- Two of these on each robot wrist hold a cable and air conduit, Ø46.
- Each stands on a flat face with one M10 thread, at least 10 mm long, with room for 15 mm of screw. That face is the datum.
- The conduit's axis must run parallel to the face, 55 mm above it. At one of the two places this lines it up with the inlet of a rotary union.
- The conduit is laid with its cables already inside, then gripped so that it neither slides nor turns.
- Room along the conduit: 40 mm.
- Loads: weight and whip of about half a metre of conduit as the wrist swings.
- A fitter must reach all screws with straight hexagon keys.
- Indoors; 300 a year.

A slit collar on a foot does both jobs with two screws. It is milled from 6061-T6, since 300 a year don't pay for a die.

The collar has a 46 mm bore in a Ø74 ring, 30 mm wide. A 3 mm slit runs out between two ears, and an M6 screw across it pulls the ring onto the conduit.

The foot is 32 mm wide and sets the axis 55 mm above the seat. Its M10 screw goes in through the collar: a 17 mm access hole passes through the ring's far wall and down into the foot. The head rests 20 mm above the seat and ends at 30 mm. The bore begins at 32 mm, so the conduit clears the head by 2 mm.

This fixes the order of work. The foot is screwed down first, then the conduit is threaded through and clamped. Radii of 9 mm join ring, foot and ears.

The model, in CadQuery:

```python
"""Thin holder. The conduit's axis is the z axis, with the origin at mid-width; the seat, the brief's datum, is the face at y = -55."""

import math
import cadquery as cq

CLEAR = {3: 3.4, 4: 4.5, 5: 5.5, 6: 6.6, 8: 9, 10: 11, 12: 13.5, 16: 17.5, 20: 22, 24: 26}
THIN_HOSE = (46, 74, 55)
HOLDER_WIDE = 30
HOLDER_FOOT = 32

EAR, SLIT, HOLDER_SEAT, HOLDER_ACCESS = 14, 3, 20, 17


def left(x=0, y=0, z=0):
    return cq.Workplane("ZX", origin=(x, y, z))


def holder_outline(ring, foot):
    leg = (
        cq.Workplane(origin=(0, -foot / 2, 0))
        .box(HOLDER_FOOT, foot, HOLDER_WIDE)
        .edges("|Z and <Y")
        .fillet(2)
    )
    ear_length = ring / 2 + EAR
    ear = (
        cq.Workplane(origin=(ear_length / 2, 0, 0))
        .box(ear_length, 2 * EAR, HOLDER_WIDE)
        .edges("|Z and >X")
        .fillet(3)
    )
    return (
        cq.Workplane()
        .circle(ring / 2)
        .extrude(HOLDER_WIDE / 2, both=True)
        .union(leg)
        .union(ear)
        .edges("|Z")
        .filter(lambda e: abs(math.hypot(e.Center().x, e.Center().y) - ring / 2) < 0.01)
        .fillet(9)
    )


d, ring, foot = THIN_HOSE
x = ring / 2 + EAR / 2 + 1

holder = (
    holder_outline(ring, foot)
    .cut(cq.Workplane().circle(d / 2).extrude(HOLDER_WIDE, both=True))
    .cut(cq.Workplane(origin=(ring / 2, 0, 0)).box(ring, SLIT, 2 * HOLDER_WIDE))
    # seat screw, with access through the top of the ring
    .copyWorkplane(left(0, foot))
    .cboreHole(CLEAR[10], HOLDER_ACCESS, 2 * foot - HOLDER_SEAT)
    # clamping screw: clearance above the slit
    .copyWorkplane(left(x, EAR))
    .hole(CLEAR[6], EAR - 1)
    # M6 thread below the slit, at the major diameter, with a countersink
    .copyWorkplane(left(x, -SLIT / 2))
    .cskHole(6, 6 + 2 * 0.4, 90, 16)
)

result = holder
```
